Design the insulation for the two ends of a servo motor's stator core. Heights are from the end sheet.
- Core: twelve teeth 12 mm wide, the first at 15°, bore 71. Slots end 54 mm from the axis, measured along the tooth. A 3 mm hole lies behind each tooth, 56 mm from the axis.
- Slot liners 0.25 mm thick line the teeth and stand 2.5 mm out of the core. They must not creep out.
- A needle winds 50 turns of 0.9 mm wire on each tooth, so the part must hold itself in place and keep the turns from sliding in or out.
- At the rear, both ends of each coil go to pins 1.2 mm thick and 10 mm long, 56 mm out along the tooth and 7 mm to each side. The pins start 3 mm up.
- A ring-shaped circuit board, 75 to 118 mm across, rests 10 mm up on the rear one.
- Everything passes a 120 mm bore.
- Flame-retardant; 40,000 a year if both ends share one design.

One moulded ring serves both ends, so there is one tool and no set of twelve loose caps to place. PBT with 30% glass is stiff enough for winding and comes in a V0 grade.

Four pegs of 3.08 mm press into the 3 mm holes and hold the ring while the needle works. Over each tooth a saddle 12.5 mm wide, flush with the liners, has 1 mm corners so that the wire bends gently. Its ledge overhangs the liners' ends at 2.8 mm and keeps them in.

An inner wall 7.8 mm high and an outer one 10 mm high contain the coil, and the board rests on the outer walls. Two posts per tooth have 1.3 mm holes for the pins, and notches 2 mm wide lead the wire ends across to them. Pockets 2 mm deep under the saddles keep the plastic's thickness even.

The model, in build123d:

```python
"""End insulator."""

from functools import cache
from math import radians, tan
from build123d import *

DRAFT = 1
CORE_DRAFT = 3
TEETH, STATOR_BORE = 12, 71
TOOTH_W = 12
TOOTH_TOP = 54
PEG_X = 56
PEG_HOLE_D = 3
TOOTH_ANGLE = 360 / TEETH
LINER_T = 0.25
LINER_PLAY = 0.3
LINER_OUT = 2.5  # the liners stand so far out of the core at each end: the creepage from wire to iron
COIL_FOOT = 38.7
INSULATOR_T, INSULATOR_OD, WINDOW_PLAY, SADDLE_R = 1.5, 116, 0.1, 1
LEDGE_H = LINER_OUT + LINER_PLAY
SADDLE_H = LEDGE_H + SADDLE_R
SADDLE_POCKET, SADDLE_POCKET_X = (14, 8, 2), 45.5
INNER_WALL_W, INNER_WALL_H, OUTER_WALL_X, OUTER_WALL_W, OUTER_WALL_H = 16, 7.8, 53.3, 20, 10
PEGS, PEG_GRIP, PEG_H, POST_D, POST_H, LEAD_NOTCH_W = 4, 0.08, 2.5, 3.6, 6.8, 2
PIN_X = 56
PIN_Y = 7
PIN_D = 1.2
PIN_PLAY = 0.1
PIN_FOOT = 3
BASE = (Align.CENTER, Align.CENTER, Align.MIN)
TOP = (Align.CENTER, Align.CENTER, Align.MAX)


def lean(height, angle=DRAFT):
    """How far a drafted wall moves over that height."""
    return height * tan(radians(angle))


TOOTH_ANGLES = [TOOTH_ANGLE * (k + 0.5) for k in range(TEETH)]


def facing(z, spots, way=1):
    """Places on a face at z that looks toward +Z (way 1) or -Z (way -1)."""
    return [Location((x, y, z), (0 if way > 0 else 180, 0, 0)) for x, y in spots]


SADDLE_W = TOOTH_W + 2 * LINER_T
INNER_WALL_X = STATOR_BORE / 2 + 0.8


def coil_former():
    """What stands on the insulator over one tooth, along +X. It overhangs the liners' ends and keeps them in"""
    ledge = Plane.XY.offset(LEDGE_H)
    with BuildPart() as former:
        # saddle under the coil, flush with the liners
        with BuildSketch(Plane.YZ.offset(INNER_WALL_X + 0.5)):
            RectangleRounded(SADDLE_W, 2 * SADDLE_H, SADDLE_R)
        extrude(amount=OUTER_WALL_X - INNER_WALL_X)
        split(bisect_by=ledge)
        # walls that keep the coil in
        with BuildSketch(ledge):
            with Locations((INNER_WALL_X, 0)):
                Rectangle(COIL_FOOT - INNER_WALL_X - 0.6, INNER_WALL_W, align=(Align.MIN, Align.CENTER))
        extrude(amount=INNER_WALL_H - LEDGE_H, taper=DRAFT)
        with BuildSketch(ledge):
            with Locations((OUTER_WALL_X, 0)):
                Rectangle(INSULATOR_T, OUTER_WALL_W, align=(Align.MIN, Align.CENTER))
        extrude(amount=OUTER_WALL_H - LEDGE_H, taper=DRAFT)
        # a notch and a post for each end of the coil
        posts = [(PIN_X, side * PIN_Y) for side in (-1, 1)]
        with Locations(*facing(LEDGE_H, posts)):
            Cone(POST_D / 2 + lean(POST_H - LEDGE_H), POST_D / 2, POST_H - LEDGE_H, align=BASE)
        with BuildSketch(Plane.XY.offset(POST_H)):
            with Locations(*posts):
                Rectangle(2 * POST_D, LEAD_NOTCH_W)
        extrude(amount=OUTER_WALL_H, taper=-2, mode=Mode.SUBTRACT)
        with Locations(*facing(POST_H, posts)):
            Cylinder((PIN_D + PIN_PLAY) / 2, POST_H - PIN_FOOT, align=TOP, mode=Mode.SUBTRACT)
    return former.part


@cache
def make_end_insulator():
    # one ring for each end of the core; z = 0 lies on the end sheet
    former, teeth = coil_former(), PolarLocations(0, TEETH, TOOTH_ANGLES[0]).locations
    with BuildPart() as insulator:
        # plate with the outline of yoke and teeth; the liners' ends lap its edges, past a lead-in
        with BuildSketch():
            Circle(INSULATOR_OD / 2)
            RegularPolygon(TOOTH_TOP + WINDOW_PLAY, TEETH, major_radius=False, mode=Mode.SUBTRACT)
            with PolarLocations(INNER_WALL_X, TEETH, TOOTH_ANGLES[0]):
                Rectangle(PEG_X - INNER_WALL_X, TOOTH_W - 2 * WINDOW_PLAY, align=(Align.MIN, Align.CENTER))
        extrude(amount=LEDGE_H)
        chamfer(insulator.faces().sort_by(Axis.Z)[0].inner_wires()[0].edges(), 0.3)
        with Locations(*teeth):
            add(former)
        # pockets keep the saddles' walls even
        with BuildSketch():
            with PolarLocations(SADDLE_POCKET_X, TEETH, TOOTH_ANGLES[0]):
                RectangleRounded(*SADDLE_POCKET[:2], SADDLE_R)
        extrude(amount=SADDLE_POCKET[2], taper=CORE_DRAFT, mode=Mode.SUBTRACT)
        # pegs, tight in the core, clock the ring and hold it for winding
        with PolarLocations(PEG_X, PEGS, TOOTH_ANGLES[0]):
            Cylinder((PEG_HOLE_D + PEG_GRIP) / 2, PEG_H, align=TOP)
        chamfer(insulator.edges().group_by(Axis.Z)[0], 0.3)
    return insulator.part


result = make_end_insulator()
```
